Design the middle of a flameproof motor's case, 500 a year. Lengths run back from the motor's mounting face; angles start at the right, seen from the shaft end.

- Front bracket: joint at 25, spigot 63.98 × 13, four M4 screws on radius 37.5 at 60, 150, 240 and 330°, 5.5 deep.
- Stator: 66.06 across, from 77 to 147, held by shrinking; winding heads 63 across.
- Rear bracket: joint at 170, spigot 66.48 × 13; on radius 40.5, four M5 at 32, 148, 212, 328° and two M4 at 55, 305°.
- Terminal box: hexagonal foot, 64 across flats, centred at 70, 71 above the axis; three M5 on radius 28.5, the first to the right, 120° apart, 9.5 deep; lead bushing 30.04 × 13.
- Earth screw: M4, radius 43, 130°.
- Rating plate: 59 × 33, left side, two 2 mm pins 53 apart.
- Mounting bolts: four, radius 45, at 45, 135, 225, 315°, put in from behind the front bracket's flange, which ends at 8.

It holds 10 bar. Our lathes cannot turn unbalanced work.

The frame must hold pressure, grip the stator and keep two brackets in line. Grey iron grows with the steel stack, so the shrink fit survives heat. It is sand cast round one core, with 1° of draft. The flats of the front neck's lugs have it too: over 10 mm they lean in by 0.2 mm. Parallel to the pull, they would drag on the sand and tear it. The pedestal unbalances it, so it is bored standing still on a mill, all from one zero.

The bore steps from 64 to 66 at the stack's front, which gives a 1 mm shoulder to stop against. The 66.5 rear register lets the stack through freely. The thinnest barrel wall is (74 − 66.5) / 2 = 3.75 mm, where 10 bar makes only 9 MPa. Round the stack the wall is 4 mm, and the shrink fit pulls far harder: 0.06 / 66 × 110 000 = 100 MPa at most, if the stack did not yield at all. With 8 MPa from the pressure, that is a little over half of the 200 MPa that common grey iron bears.

The front screw holes reach radius 39.5, past the 78 mm round neck, so four of its eight lugs enclose them. Those threads and the box's are blind. The rear ones go right through an 8 mm flange, but lie outside the bore and open no chamber. A flat pad carries the plate.

The model, in FreeCAD:

```python
"""Frame."""

import math
import FreeCAD as App
import Part
from FreeCAD import Vector

DRAFT = 1  # degrees, on cast and moulded faces
SLOPE = math.tan(math.radians(DRAFT))
STOCK = 2  # on a casting's machined faces
BLEND = 2  # in a casting's inside corners
LEAD_IN = 0.5
DEBURR = 0.4  # chamfer on the machined edges that a hand meets
SPIGOT = 13  # with the flat face beside it, a fixed flame path of over 12.5, IEC 60079-1 group IIB
PITCH = {3: 0.5, 4: 0.7, 5: 0.8, 24: 1.5}
SPARE_THREADS = 3  # past a screw's tip: the tap's lead of two, and the free one that IEC 60079-1 asks for
FLANGE = 80
FACE_SCREW_R = 37.5
FACE_SCREW_ANGLES = (60, 150, 240, 330)
FACE_SCREW_Y = 5.5  # seat of the head
FACE_SCREW_LONG = 25
NECK_D = 78
NECK_SQUARE = 73
NECK_LUGS = 47  # across a pair of lugs
FRAME_FRONT_Y = 25
COLLAR_END_Y = 36
BARREL_D = 74
REAR_FLANGE_D = 94
REAR_FLANGE_Y = 162
FLANGE_ROOT_D = 77.8  # the cast ring that stays between barrel and flange
FRAME_REAR_Y = 170
PAD_X = -39.5
PAD_Y = (33, 96)
PAD_Z = (0.5, 36.5)
PEDESTAL_AF = 64
PEDESTAL_TOP = 71
BOX_Y = (70, 212)
FRONT_REGISTER_D = 64
REAR_REGISTER_D = 66.5
LEAD_WAY_D = 26  # cored
EARTH_SCREW_AT = (43, 130)  # radius and angle
HOUSING_END_Y = 256
REAR_BOLT_R = 40.5
HOUSING_BOLT_ANGLES = (32, 148, 212, 328)  # tapped through the frame's flange, which is too thin for blind threads
BRACKET_SCREW_ANGLES = (55, 305)
STATOR_D = 66
STATOR_Y = 77
SHEET = 0.5
SHEETS = 140
STACK = SHEET * SHEETS
BUSHING_D = (30, 38)  # in the pedestal and in the box
FOOT_BOLT_R = 28.5
FOOT_BOLT_ANGLES = (0, 120, 240)
FOOT_BOLT_SEAT = 6.5
CASE_BOLT_LONG = 16
RATING_PLATE_AT = (64.5, 18.5)
RATING_PIN_SPAN = 53
PIN = (2, 4, 3.5, 1.2)  # ISO 8746: shank, length, head, its height

X, Y, Z = Vector(1, 0, 0), Vector(0, 1, 0), Vector(0, 0, 1)


def polar(radius, angle):
    return radius * math.cos(math.radians(angle)), radius * math.sin(math.radians(angle))


def ring_of(radius, angles):
    return [polar(radius, a) for a in angles]


def rod(radius, start, end):
    """A cylinder on the motor's axis, with its seam at +x, clear of the parting."""
    return Part.makeCylinder(radius, end - start).rotated(Vector(0, 0, 0), X, -90).translated(Y * start)


def prism(points, along):
    return Part.Face(Part.makePolygon(points + points[:1])).extrude(along)


def turned(corners, axis):
    """A round piece from its half section: (radius, place along the axis)."""
    points = [X * r + axis * s for r, s in corners]
    return Part.Face(Part.makePolygon(points + points[:1])).revolve(Vector(0, 0, 0), axis, 360)


def tap_depths(size, engaged):
    """Depth of the thread and of the drilled hole for a screw that goes in so far."""
    thread = engaged + SPARE_THREADS * PITCH[size]
    return thread, thread + 1.6 * PITCH[size]


def tapped_hole(size, engaged):
    """A blind thread at its major diameter, with the drilled hole and its point beyond; its mouth is at the origin, and it runs along -z."""
    thread, drilled = tap_depths(size, engaged)
    core = (size - PITCH[size]) / 2
    point = core / math.tan(math.radians(70))
    return turned([(0, 0), (size / 2, 0), (size / 2, -thread), (core, -thread), (core, -drilled), (0, -drilled - point)], Z)


def neck(start, end):
    """Round, with eight lugs that leave the corners free for the mounting bolts; their flats lean in from the parting at x = 0."""
    lugs = []
    for x, z in ((NECK_SQUARE / 2, NECK_LUGS / 2), (NECK_LUGS / 2, NECK_SQUARE / 2)):
        corners = [(-x, -z), (0, -z - SLOPE * x), (x, -z), (x, z), (0, z + SLOPE * x), (-x, z)]
        block = prism([Vector(px, start, pz) for px, pz in corners], Y * (end - start))
        edges = [e for e in block.Edges
                 if abs(e.CenterOfMass.y - (start + end) / 2) < 0.01 and abs(e.CenterOfMass.x) > 1]
        lugs.append(block.makeFillet(1, edges))
    return rod(NECK_D / 2, start, end).multiFuse(lugs).removeSplitter()


def drafted(lean, low, high):
    """The room between two cast faces that lean in from the parting at x = 0: low and high lie along the lean axis."""
    far = FLANGE
    run = X.cross(lean) * (2 * HOUSING_END_Y)
    corners = [(-far, low + SLOPE * far), (0, low), (far, low + SLOPE * far),
               (far, high - SLOPE * far), (0, high), (-far, high - SLOPE * far)]
    return prism([X * x + lean * s - run for x, s in corners], run * 2)


def pedestal(y, foot):
    """Under a terminal box, with stock on top; parted at x = 0."""
    crown = SLOPE * PEDESTAL_AF / 4
    corners = ring_of(PEDESTAL_AF / math.sqrt(3), range(0, 360, 60))
    outline = [*corners[:2], (0, PEDESTAL_AF / 2 + 1.2 * crown), *corners[2:5], (0, -PEDESTAL_AF / 2 - 1.2 * crown), corners[5]]
    block = prism([Vector(px, py, 0) for px, py in outline], Z * (2 * PEDESTAL_TOP))
    edges = [e for e in block.Edges
             if abs(e.CenterOfMass.z - PEDESTAL_TOP) < 0.01 and abs(e.CenterOfMass.x) > 1]
    block = block.makeFillet(2, edges)
    block = block.common(drafted(Z, foot, PEDESTAL_TOP + STOCK + 0.5))
    return block.translated(Vector(0, y, 0))


def pad_outline(x, wider):
    """The rating plate's pad at x, grown by so much all round."""
    r = 1.5 + wider
    y0, y1 = PAD_Y[0] + 1.5, PAD_Y[1] - 1.5
    z0, z1 = PAD_Z[0] + 1.5, PAD_Z[1] - 1.5
    centres = [(y1, z1), (y0, z1), (y0, z0), (y1, z0)]

    def at(k, angle):
        dy, dz = polar(r, angle)
        return Vector(x, centres[k % 4][0] + dy, centres[k % 4][1] + dz)

    edges = []
    for k in range(4):
        a = 90 * k
        edges.append(Part.Arc(at(k, a), at(k, a + 45), at(k, a + 90)).toShape())
        edges.append(Part.LineSegment(at(k, a + 90), at(k + 1, a + 90)).toShape())
    return Part.Wire(edges)


def barrel_edges(shape, low, high):
    """The edges that run on the barrel's surface between two places along the axis."""
    return [e for e in shape.Edges
            if all(low < v.Y < high and abs(math.hypot(v.X, v.Z) - BARREL_D / 2) < 0.01 for v in e.Vertexes)]


def frame_casting():
    """Parted at x = 0."""
    collar = neck(FRAME_FRONT_Y - 10, COLLAR_END_Y + 1)
    collar = collar.common(drafted(Y, FRAME_FRONT_Y - STOCK - 0.5, COLLAR_END_Y + 0.5))
    # on top it runs into the pedestal
    width = NECK_LUGS - 4
    top = neck(FRAME_FRONT_Y, BOX_Y[0]).common(
        Part.makeBox(width, BOX_Y[0] - FRAME_FRONT_Y, NECK_D, Vector(-width / 2, FRAME_FRONT_Y, BARREL_D / 3)))
    collar = collar.fuse(top).removeSplitter()

    start = REAR_FLANGE_Y - 2 * STOCK
    end = FRAME_REAR_Y + 2 * STOCK
    flange = rod(REAR_FLANGE_D / 2, start, end)
    flange = flange.common(Part.makeBox(FLANGE, end - start, 2 * FLANGE, Vector(-FLANGE / 2, start, -FLANGE)))
    flange = flange.common(drafted(Y, REAR_FLANGE_Y - STOCK - 0.5, FRAME_REAR_Y + STOCK + 0.5))
    flange = flange.common(drafted(Z, -FLANGE / 2, FLANGE / 2))

    frame = rod(BARREL_D / 2, FRAME_FRONT_Y, FRAME_REAR_Y).fuse(flange).removeSplitter()
    frame = frame.makeFillet(BLEND, barrel_edges(frame, REAR_FLANGE_Y - STOCK - 1, REAR_FLANGE_Y))
    frame = frame.fuse(pedestal(BOX_Y[0], 0)).removeSplitter()

    # the pedestal's blend stops inside the collar
    inside = Part.makeBox(width - 3, BOX_Y[0] - 10, 2 * PEDESTAL_TOP, Vector(-(width - 3) / 2, 0, 28))
    sharp = frame.common(inside)
    reach = PEDESTAL_AF / 2 + 1
    frame = frame.makeFillet(BLEND, barrel_edges(frame, BOX_Y[0] - reach, BOX_Y[0] + reach))
    frame = frame.cut(inside).fuse(sharp)
    frame = frame.fuse(collar).removeSplitter()

    pad = Part.makeLoft([pad_outline(PAD_X, 0), pad_outline(0, -PAD_X * SLOPE)], True, True)
    return frame.fuse(pad).removeSplitter()


STATOR_LEAD_IN = (REAR_REGISTER_D - STATOR_D) / 2
FRAME_BORE = [
    (0, FRAME_FRONT_Y), (FRONT_REGISTER_D / 2 + LEAD_IN, FRAME_FRONT_Y), (FRONT_REGISTER_D / 2, FRAME_FRONT_Y + LEAD_IN),
    (FRONT_REGISTER_D / 2, STATOR_Y), (STATOR_D / 2, STATOR_Y), (STATOR_D / 2, STATOR_Y + STACK + 1),
    (REAR_REGISTER_D / 2, STATOR_Y + STACK + 1 + STATOR_LEAD_IN), (REAR_REGISTER_D / 2, FRAME_REAR_Y - LEAD_IN),
    (REAR_REGISTER_D / 2 + LEAD_IN, FRAME_REAR_Y), (0, FRAME_REAR_Y),
]
FOOT_BOLT_IN = CASE_BOLT_LONG - FOOT_BOLT_SEAT  # the case's bolts must not bottom even without their washers
FACE_SCREW_IN = FACE_SCREW_Y + FACE_SCREW_LONG - FRAME_FRONT_Y
PIN_HOLE_DEEP = PIN[1] + 0.5


def pedestal_holes():
    """The bushing's seat and the three threads for a box, from the middle of the pedestal's top."""
    seat = turned([(0, 0), (BUSHING_D[0] / 2 + LEAD_IN, 0), (BUSHING_D[0] / 2, -LEAD_IN), (BUSHING_D[0] / 2, -SPIGOT - 1), (0, -SPIGOT - 1)], Z)
    thread = tapped_hole(5, FOOT_BOLT_IN)
    return [seat] + [thread.translated(Vector(x, y, 0)) for x, y in ring_of(FOOT_BOLT_R, FOOT_BOLT_ANGLES)]


frame = frame_casting()
frame = frame.common(Part.makeBox(
    2 * FLANGE, FRAME_REAR_Y - FRAME_FRONT_Y, FLANGE + PEDESTAL_TOP, Vector(-FLANGE, FRAME_FRONT_Y, -FLANGE)))

# the rear flange's front is milled, for the earth screw
milled = rod(REAR_FLANGE_D / 2 + 1, REAR_FLANGE_Y - 3 * STOCK, REAR_FLANGE_Y)
milled = milled.cut(rod(FLANGE_ROOT_D / 2, REAR_FLANGE_Y - 3 * STOCK, REAR_FLANGE_Y))
frame = frame.cut(milled)
rim = [e for e in frame.Edges
       if all(abs(v.Y - REAR_FLANGE_Y) < 0.01 and math.hypot(v.X, v.Z) > FLANGE_ROOT_D / 2 + 0.5 for v in e.Vertexes)]
frame = frame.makeChamfer(DEBURR, rim)

frame = frame.cut(turned(FRAME_BORE, Y))

frame = frame.cut(Part.makeCylinder(LEAD_WAY_D / 2, PEDESTAL_TOP, Vector(0, BOX_Y[0], 0)))
for hole in pedestal_holes():
    frame = frame.cut(hole.translated(Vector(0, BOX_Y[0], PEDESTAL_TOP)))

thread = tapped_hole(4, FACE_SCREW_IN)
for x, z in ring_of(FACE_SCREW_R, FACE_SCREW_ANGLES):
    place = App.Placement(Vector(x, FRAME_FRONT_Y, z), App.Rotation(X, 90))
    frame = frame.cut(thread.transformed(place.toMatrix()))

rear_holes = [(5 / 2, p) for p in ring_of(REAR_BOLT_R, HOUSING_BOLT_ANGLES)]
rear_holes += [(4 / 2, p) for p in ring_of(REAR_BOLT_R, BRACKET_SCREW_ANGLES) + [polar(*EARTH_SCREW_AT)]]
for radius, (x, z) in rear_holes:
    deep = FRAME_REAR_Y - REAR_FLANGE_Y + 3 * STOCK
    frame = frame.cut(Part.makeCylinder(radius, deep, Vector(x, FRAME_REAR_Y - deep, z), Y))

for side in (-1, 1):
    at = Vector(PAD_X, RATING_PLATE_AT[0] + side * RATING_PIN_SPAN / 2, RATING_PLATE_AT[1])
    frame = frame.cut(Part.makeCylinder(PIN[0] / 2, PIN_HOLE_DEEP, at, X))

result = frame.removeSplitter()
Part.show(result)
```
